A small hydraulic damper in a prosthetic knee needs its cylinder closed where the rod comes out. Depths are from the block's top face, on the cylinder's axis.

Neighbours:
- Block: M25 x 1 thread to 8.5 mm deep, a 24 mm bore to 10, a 30° lead, then a smooth seat of 23 mm to 18.6. The block is 28 mm across here.
- Piston: its face comes up to 17 mm deep, beside an oil port.
- Rod: 8 mm, hard chromed, stroke 43 mm. Its eye comes down to 7 mm above the top face.

Duty:
- Oil up to 170 bar below, rain and grit above, -10 to 85 °C.
- Guide the rod without metal rubbing on it, and let no oil out.
- It must come out for new seals.
- 200 a year.

At 170 bar the oil lifts this plug with 17 MPa × 365 mm² = 6.2 kN. About 4 mm of full M25 thread carries it. At the 24 mm bore some 0.7 of each pitch is metal, so the shear is 6.2 kN / (π × 24 × 4 × 0.7 mm²) = 29 MPa, and 7075 is ample.

The static ring, 19 x 2, sits near the inner end in a groove of 19.6 mm root. It passes the 24 mm bore freely and is squeezed by 15% only in the 23 mm seat. The gland ends 15 mm deep, 2 mm short of the piston.

For the rod, a pocket 10 mm across and 6 deep takes a lined bush, and the bore behind it is 8.1, so the rod touches only bush and rings. Two 8 x 2 rings follow: the inner one seals, the outer one wipes off grit.

Alone, the inner ring wouldn't last at 170 bar: a moving O-ring needs a back-up ring above 100 bar at the latest, and without one it creeps into the gap of 0.05 mm or more round the rod and is nibbled away. So this groove is 4.05 mm wide, where the ring alone would take 2.65, and also holds a split PTFE back-up ring 1.4 thick on the side away from the oil. That leaves 1.3 mm of metal toward the bush and 1.65 toward the outer ring. All the rings must be NBR of 90 Shore A.

A 27.4 mm flange, 3 thick, seats on the block and has two spanner holes. Bore, grooves and thread are turned in one chucking, which keeps rod and cylinder in line.

The model, in CadQuery:

```python
"""Gland. z runs up from its inner end, so the block's top face lies at z = 15."""

import cadquery as cq

SIDES = (1, -1)
POINT = 0.6  # height of a 118 degree drill point over its radius

PIVOT_BUSH_D = 10
BLOCK_TOP = 130
ROD_D = 8
SEAL_GROOVE = 2.65
ROD_BUSH_L = 6
GLAND_THREAD, GLAND_Z, GLAND_D, GLAND_FLANGE = 25, 115, 27.4, 3
GLAND_SEAT_D = 23


def half_section(points):
    """The half section (radius, height) of a turned piece."""
    return cq.Workplane("XZ").polyline(points).close()


def drilled(d, depth):
    """What a drill takes away, going down from the origin."""
    r = d / 2
    return half_section([(0, 1), (r, 1), (r, -depth), (0, -depth - r * POINT)]).revolve(360, (0, 0), (0, 1))


def groove(r, root, z, width):
    """The four corners of a groove in a half section, from z upward."""
    return [(r, z), (root, z), (root, z + width), (r, z + width)]


GLAND_L = BLOCK_TOP - GLAND_Z
BACKUP_T = 1.4  # the inner rod ring's split PTFE back-up ring, on the side away from the oil
GLAND_SEAL_Z, GLAND_SEALS, GLAND_BORE = 1.2, (ROD_BUSH_L + 2 - BACKUP_T / 2, GLAND_L - 2), ROD_D + 0.1

r, thread, bore, flange, top = GLAND_SEAT_D / 2 - 0.03, GLAND_THREAD / 2, GLAND_BORE / 2, GLAND_D / 2, GLAND_L + GLAND_FLANGE
gland = half_section([
    (bore, ROD_BUSH_L), (PIVOT_BUSH_D / 2, ROD_BUSH_L), (PIVOT_BUSH_D / 2, 0.4), (PIVOT_BUSH_D / 2 + 0.4, 0),
    (r - 0.4, 0), (r, 0.4), *groove(r, 9.8, GLAND_SEAL_Z, SEAL_GROOVE),
    (r, GLAND_L - 7), (thread, GLAND_L - 6), (thread, GLAND_L - 2), (thread - 0.7, GLAND_L - 2), (thread - 0.7, GLAND_L),
    (flange, GLAND_L), (flange, top - 1), (flange - 1, top), (bore, top),
    *groove(bore, 5.7, GLAND_SEALS[1], SEAL_GROOVE)[::-1],
    *groove(bore, 5.7, GLAND_SEALS[0], SEAL_GROOVE + BACKUP_T)[::-1],
]).revolve(360, (0, 0), (0, 1))

for s in SIDES:
    gland = gland.cut(drilled(3, 2.5).translate((9.5 * s, 0, top)))

result = gland
```
